- Side wall of a roller frame, 400 a year. Its inner side is wet; its outer side carries a belt drive.
- Datum: (y rearward, z up) from the bench; foot on the base at z 12.
- Hot roller (180 °C): bearing 32 x 9 at (−19.2, 176.6), entering from inside, sunk 8.
- Lower roller unit: 6 mm pin at (−24.9, 84.9); M4 screw into the front edge, y −127, z 84.9.
- Base: M5 screws from below at y −105, −38, 29.
- Tie bar inside: two M5 at (10 ±6.5, 52).
- Hood on top, sloping 25° down to the rear: M4 at (−24.2, 225.1), (21.2, 204.0).
- Guides inside, M4 from outside: (−105.8, 184.8), (−76.8, 171.3), (11.1, 130.3), (39.2, 117.2), (23.1, 149.0), (43.0, 139.7).
- Motor bracket, flat on the outer face: M5 at (36.1, 181.6), (32.1, 138.6). Its belt-tension screw bears on the rear edge, y 50, z 137.6.
- Load: rollers forced apart with up to 125 N at this wall, 250 N in all; the hot one is also pushed endways into its seat with up to 65 N, and its belt pulls with 80 N.

Bearing, pin and drive must keep their places relative to each other, so I mill the plate from 6061-T6 instead of bending it. The loads hardly stress it. The thickness of 12 comes from the joints: the bearing seat is 8 deep and leaves a 4 mm shoulder round a 26 bore, and M5 threads in the bottom edge keep 3.5 of metal on each side.

The seat is 32.02, so the bearing's outer ring slides in. The pin hole is 5.98, a light press for a 6 mm pin.

The plate is left whole from y −127 to 50, which makes it the splash wall between the lane and most of the belt. Its top follows the hood's 25° slope, so the hood lies flat on it.

The six guide screws are countersunk in the outer face, because the motor bracket has to lie flat over two of them. Its own two holes are threaded through the plate. Outside corners are rounded to 4. Black anodising protects it, with the seat and earth contacts masked.

The model, in build123d:

```python
"""Left upright, lying on its outer face: x is the brief's y, y is the brief's z, and z runs inward."""

from math import cos, radians, sin, sqrt, tan
from build123d import *

BASE_T = 2
FOOT_H = 10
DECK = FOOT_H + BASE_T
CASE_D = 270
FRONT = -CASE_D / 2
LANE_X, SLOPE = -17, 25  # middle and fall of the tray's way through the case
CLEAR = {3: 3.4, 4: 4.5, 5: 5.5}
SINK_D = 9.4
PITCH = {3: 0.5, 4: 0.7, 5: 0.8, 6: 1}
SHELF_Z = 188.5
NIP_S = 110
LANE = Location((LANE_X, FRONT + NIP_S * cos(radians(SLOPE)), SHELF_Z - NIP_S * sin(radians(SLOPE))), (-SLOPE, 0, 0))
CARRIER_T = 13.5
ROLLER_D = 50
SQUEEZE = 0.3  # of the carrier's rubber rims, under the roller
ROLLER_N = CARRIER_T - SQUEEZE + ROLLER_D / 2
MAIN_BEARING = (15, 32, 9)
TIGHT, SLIP = 0.01, 0.02  # inner rings are pressed on; outer rings slide into their seats
BEARING_SUNK, WAVE = 8, (26.4, 31.6, 0.4, 1.9)  # a wave washer holds the roller to the left with 40 N, and takes its growth of 0.7 when hot
MAIN_SEAT = {-1: (MAIN_BEARING[1] + SLIP, BEARING_SUNK), 1: (MAIN_BEARING[1] + SLIP, BEARING_SUNK + WAVE[3])}  # left, right
PLATE = 12
UPRIGHT_FRONT, UPRIGHT_REAR, UPRIGHT_NOSE = -127, 50, 218  # front and rear edges, and the height of the front corner
UPRIGHT_SCREWS = (-105, -38, 29)
TIE_AT = (10, 52)
TIE_SCREW_Y = 6.5
GUIDE_SCREW_N = 9
INLET_SCREWS = (-82, -50)
EXIT_SCREWS = (47, 78)
TUNNEL_N = 40
TUNNEL_SCREWS = (50, 72)
GUIDE_SCREWS = [(s, GUIDE_SCREW_N) for s in INLET_SCREWS + EXIT_SCREWS] + [(s, TUNNEL_N - GUIDE_SCREW_N) for s in TUNNEL_SCREWS]
IDLER_D = 40
EAR_BOTTOM = -12
SPRING_L = 26
BAR_T = 10
BAR_TOP = -IDLER_D / 2 + EAR_BOTTOM - SPRING_L
PIN_D = 6
PIN_AT = 37
PIN_HOLE = PIN_D - 2 * TIGHT
HOOD_N = 80
HOOD_S = 38
HOOD_SCREW_S = 25
EYE_S = -80
EYE_N = 38
EYE_PITCH = 25.4
BRACKET_SLOTS = [(-40, 5), (-44, -38)]
CENTRES = 95.25
RING_D = 36
BRUSH_S = 5
BRUSH = (8, 5, 12)
BRUSH_L = 21.6
HOLDER_H = 18
HOLDER_SCREW_S = 8.5
HOLDER_N = ROLLER_N + BRUSH_L + sqrt(RING_D**2 - (2 * BRUSH_S + BRUSH[1]) ** 2) / 2
RELAY_AT = (7, 92)
RELAY_PITCH = 47.6
RELAY_SCREWS = [(RELAY_AT[0], RELAY_AT[1] + j * RELAY_PITCH / 2) for j in (-1, 1)]
BOARD_AT = (-72, 96)
BOARD_SCREWS = [(i * 49, j * 32) for i in (-1, 1) for j in (-1, 1)]
GUARD_SCREWS = [(40, 35), (40, 160)]
CLIP_SCREWS = [(24, 160), (-95, 152), (-62, 200)]  # mains; the case's 24 V loom; the frame's 24 V wires
HIGH = (Align.CENTER, Align.CENTER, Align.MAX)
X, Y, Z = Vector(1, 0, 0), Vector(0, 1, 0), Vector(0, 0, 1)


def at(origin, z_dir, x_dir=None):
    return Plane(origin=origin, x_dir=x_dir, z_dir=z_dir).location


def spot(place, x=0, y=0, z=0):
    return tuple((place * Pos(x, y, z)).position)


def side(s, n):
    """A point of the lane, as (y, z) on an upright."""
    return spot(LANE, 0, s, n)[1:]


ROLLER_Y, ROLLER_Z = side(0, ROLLER_N)
BAR_Y, BAR_Z = side(0, BAR_TOP - BAR_T / 2)
MOTOR_Y = ROLLER_Y + CENTRES


def tapped(size, depth):
    """Blind thread, drilled three pitches deeper."""
    Cylinder(size / 2, depth, align=HIGH, mode=Mode.SUBTRACT)
    Cylinder((size - PITCH[size]) / 2, depth + 3 * PITCH[size], align=HIGH, mode=Mode.SUBTRACT)


def upright_holes(hand):
    """Threads through an upright, by size, and its clearance holes; hand is -1 on the left."""
    plain = {5: [(TIE_AT[0] + i * TIE_SCREW_Y, TIE_AT[1]) for i in (-1, 1)]}
    if hand < 0:
        return {5: [(MOTOR_Y + u, ROLLER_Z + v) for u, v in BRACKET_SLOTS]}, plain
    plain[4] = [side(i * HOLDER_SCREW_S, HOLDER_N - HOLDER_H / 2) for i in (-1, 1)]
    standoffs = [(BOARD_AT[0] + u, BOARD_AT[1] + v) for u, v in BOARD_SCREWS] + [side(EYE_S + i * EYE_PITCH / 2, EYE_N) for i in (-1, 1)]
    return {3: standoffs, 4: GUARD_SCREWS + CLIP_SCREWS + RELAY_SCREWS}, plain


UPRIGHT_EDGE_HOLES = [((y, DECK, PLATE / 2), -Y, 5, 13) for y in UPRIGHT_SCREWS] + [((UPRIGHT_FRONT, BAR_Z, PLATE / 2), -X, 4, 12)]
UPRIGHT_EDGE_HOLES += [((*side(i * HOOD_SCREW_S, HOOD_N), PLATE / 2), Y.rotate(Axis.Z, -SLOPE), 4, 11) for i in (-1, 1)]
hand = -1

peak = side(-HOOD_S - 6, HOOD_N)
threads, plain = upright_holes(hand)
with BuildPart() as plate:
    with BuildSketch() as outline:
        Polygon((UPRIGHT_FRONT, DECK), (UPRIGHT_REAR, DECK), (UPRIGHT_REAR, peak[1] - (UPRIGHT_REAR - peak[0]) * tan(radians(SLOPE))), peak,
                (UPRIGHT_FRONT, UPRIGHT_NOSE), align=None)
        fillet(outline.vertices(), 4)
    extrude(amount=PLATE)
    with Locations(at((ROLLER_Y, ROLLER_Z, PLATE * (hand < 0)), -hand * Z)):
        CounterBoreHole(MAIN_BEARING[1] / 2 - 3, MAIN_SEAT[hand][0] / 2, MAIN_SEAT[hand][1])
    with Locations((BAR_Y + PIN_AT, BAR_Z)):
        Hole(PIN_HOLE / 2)
    for size, places in threads.items():
        with Locations(places):
            Hole(size / 2)
    for size, places in plain.items():
        with Locations(places):
            Hole(CLEAR[size] / 2)
    with Locations([at((*side(*p), PLATE * (hand > 0)), hand * Z) for p in GUIDE_SCREWS]):  # flush under the motor bracket
        CounterSinkHole(CLEAR[4] / 2, SINK_D / 2, counter_sink_angle=90)
    for mouth, out, size, depth in UPRIGHT_EDGE_HOLES:
        with Locations(at(mouth, out)):
            tapped(size, depth)

result = plate.part
```
